This piece joins one gearmotor, the base plate and one side of a 2 kg laptop. Two a year; one design must serve both sides, turned half round.

Datum: the floor under the axle, x rearward, z up, y outward from the robot's middle. Positions are (x, z).

- Motor: mounting face at y = 111, 12 mm boss at (0, 27.5), four M3 on a 31 mm circle round (0, 34.5), at 30, 150, 210 and 330°.
- Cradle standoffs, M3: x = ±43, z = 30 and 51.
- Odometer pivot, M3: (18.5, 68.5). Its elastic cord is tied at (-64, 20) and on top at x = 35, y = 108.
- M12 socket: (64, 47). Earth screw, M3: (65, 60). Sleeving, 8.4 mm: (42, 75).
- Plate: underside z = 10, 5.5 mm holes for M4 at x = -62 and 66, y = 97, and 7 mm holes below the pad screws.
- Laptop pads: stand at z = 83, screwed from below at x = -51 and 54, y = 95.

Brackets limit x to -77 and 83. Nothing below z = 7.5. The wheel brings 24 N and 0.55 N m.

I need a wall for the motor and, square to it, a foot for the plate and a shelf for the laptop. A channel has exactly these three faces, so I saw 150 mm of 75 x 30 x 2 section in 6063-T6 and drill it. For two pieces that beats bending sheet.

The lower flange goes under the plate. Its underside is then at 8 mm and the top at 83 mm, where the pads stand. The M4 holes are countersunk 9 mm wide, so no head hangs below the flange. The heads are 2.5 mm high and reach 0.5 mm into the plate's 5.5 mm holes.

The wheel's load is small for the wall: 24 N at the tyre's middle, 13 mm out, is about 0.3 N m. Two millimetres is plenty.

M3 holes are 3.4 mm, the motor's boss gets 12.5 mm and the socket 12.2 mm. The sleeving is gripped in an 8 mm hole. Below each pad screw, the lower flange has a 7 mm hole for the screwdriver. Two 2 mm holes hold the knotted cord. Both sides get every hole, so there is only one piece to make.

The model, in CadQuery:

```python
"""Drive housing. Channel lying on its back; y points to the floor, z to the robot's middle.

The origin lies on the wall's outer face, 45.5 over the floor and straight above the axle's x.
"""

import math
import cadquery as cq

CLEAR = {1.6: 1.8, 2: 2.2, 2.5: 2.7, 3: 3.4, 4: 4.5}
SUNK_HEAD = {4: (9, 2.5)}
PLATE_Z = 10
HOUSING_FRONT, HOUSING_REAR, HOUSING_H, HOUSING_W, HOUSING_T, HOUSING_Y = -69, 81, 75, 30, 2, 113
HOUSING_Z = PLATE_Z - HOUSING_T
HOUSING_MID = HOUSING_Z + HOUSING_H / 2
HOUSING_BOLTS, HOUSING_BOLT_Y = (-62, 66), 97
LEAD_HOLE = (42, 75)
LEAD_HOLE_D = 8
BATTERY_SOCKET_AT = (64, 47)
EARTH_AT = (65, 60)
AXLE_Z = 27.5
GEARBOX_OFF = 7
GEARBOX_RING = 31
BOSS_HOLE = 12.5
MOTOR_Z = AXLE_Z + GEARBOX_OFF
MOTOR_SCREWS = [(GEARBOX_RING / 2 * math.cos(math.radians(a)), MOTOR_Z + GEARBOX_RING / 2 * math.sin(math.radians(a))) for a in (30, 150, 210, 330)]
CRADLE_SCREWS = [(x, z) for x in (-43, 43) for z in (30, 51)]
PIVOT_X = 18.5
PIVOT_Z = 68.5
BAND_LOW = (-64, 20)
BAND_HIGH = (35, 108)
BAND_HOLE = 2
NECK_HOLE = 12.2
PAD_X = (-51, 54)
PAD_Y = 95
ACCESS_D = 7


def wall_holes():
    """x, height over the floor and diameter of each hole in the housing's wall."""
    small = [*MOTOR_SCREWS, *CRADLE_SCREWS, (PIVOT_X, PIVOT_Z), EARTH_AT]
    return [*[(*xz, CLEAR[3]) for xz in small], (0, AXLE_Z, BOSS_HOLE), (*LEAD_HOLE, LEAD_HOLE_D), (*BATTERY_SOCKET_AT, NECK_HOLE), (*BAND_LOW, BAND_HOLE)]


def flange_holes():
    """x, distance from the robot's middle and diameter of each hole in a flange; 1 for the lower flange, -1 for the upper."""
    return [*[(x, PAD_Y, ACCESS_D, 1) for x in PAD_X], *[(x, PAD_Y, CLEAR[3], -1) for x in PAD_X], (*BAND_HIGH, BAND_HOLE, -1)]


half = HOUSING_H / 2
inner = half - HOUSING_T
housing = (
    cq.Workplane("YZ", origin=(HOUSING_FRONT, 0, 0))
    .polyline([
        (-half, 0), (half, 0), (half, HOUSING_W), (inner, HOUSING_W),
        (inner, HOUSING_T), (-inner, HOUSING_T), (-inner, HOUSING_W), (-half, HOUSING_W),
    ])
    .close()
    .extrude(HOUSING_REAR - HOUSING_FRONT)
)

wall = cq.Workplane("XY", origin=(0, 0, HOUSING_T))
for x, z, d in wall_holes():
    housing = housing.copyWorkplane(wall).pushPoints([(x, HOUSING_MID - z)]).hole(d, HOUSING_T)

lower = cq.Workplane("ZX", origin=(0, half, 0))
upper = cq.Workplane("XZ", origin=(0, -half, 0))
for x, y, d, side in flange_holes():
    z = HOUSING_Y - y
    if side == 1:
        housing = housing.copyWorkplane(lower).pushPoints([(z, x)]).hole(d, HOUSING_T)
    else:
        housing = housing.copyWorkplane(upper).pushPoints([(x, z)]).hole(d, HOUSING_T)

housing = (
    housing.copyWorkplane(lower)
    .pushPoints([(HOUSING_Y - HOUSING_BOLT_Y, x) for x in HOUSING_BOLTS])
    .cskHole(CLEAR[4], SUNK_HEAD[4][0], 90, 2 * HOUSING_T)
)

result = housing
```
